Identifies a very small servo, on the long front face of its plastic case.

- The flat part of the face is 19 mm long, between rounded corners, and runs from 2.7 to 15.1 mm above the base.
- A joint between two case mouldings crosses it at 6.8 mm; each side leans back 0.5° from there.
- The servo drops into a mount with 0.2 mm of room in front of this face, and the label must not catch.
- Handled with greasy fingers, in humid rooms.
- 200,000 a year, applied as the last step of assembly.

With only 0.2 mm between case and mount, thickness decides first. Self-adhesive PET film at 0.08 mm leaves 0.12 mm free, and unlike paper it stands grease and damp. It also bends easily over the 1° change of angle at the joint.

I make it 18.6 × 10.6 mm. That stays 0.2 mm short of the rounded corners at each end, so no edge has to wrap round a curve and lift. The height leaves nearly 2 mm for placing it by hand. Its corners have a 1 mm radius, because a sharp one would peel first as the servo slides into its mount. A plain outline like this is blanked from the roll on a steel-rule die.

The part in build123d (millimetres):

```python
"""Label, lying flat: the origin is the middle of its adhesive side, not the base of the case; +y points up the case and +z away from it."""

from build123d import *

LABEL_L = 18.6
LABEL_H = 10.6
LABEL_R = 1
LABEL_T = 0.08

with BuildPart() as label:
    with BuildSketch():
        RectangleRounded(LABEL_L, LABEL_H, LABEL_R)
    extrude(amount=LABEL_T)

result = label.part
```
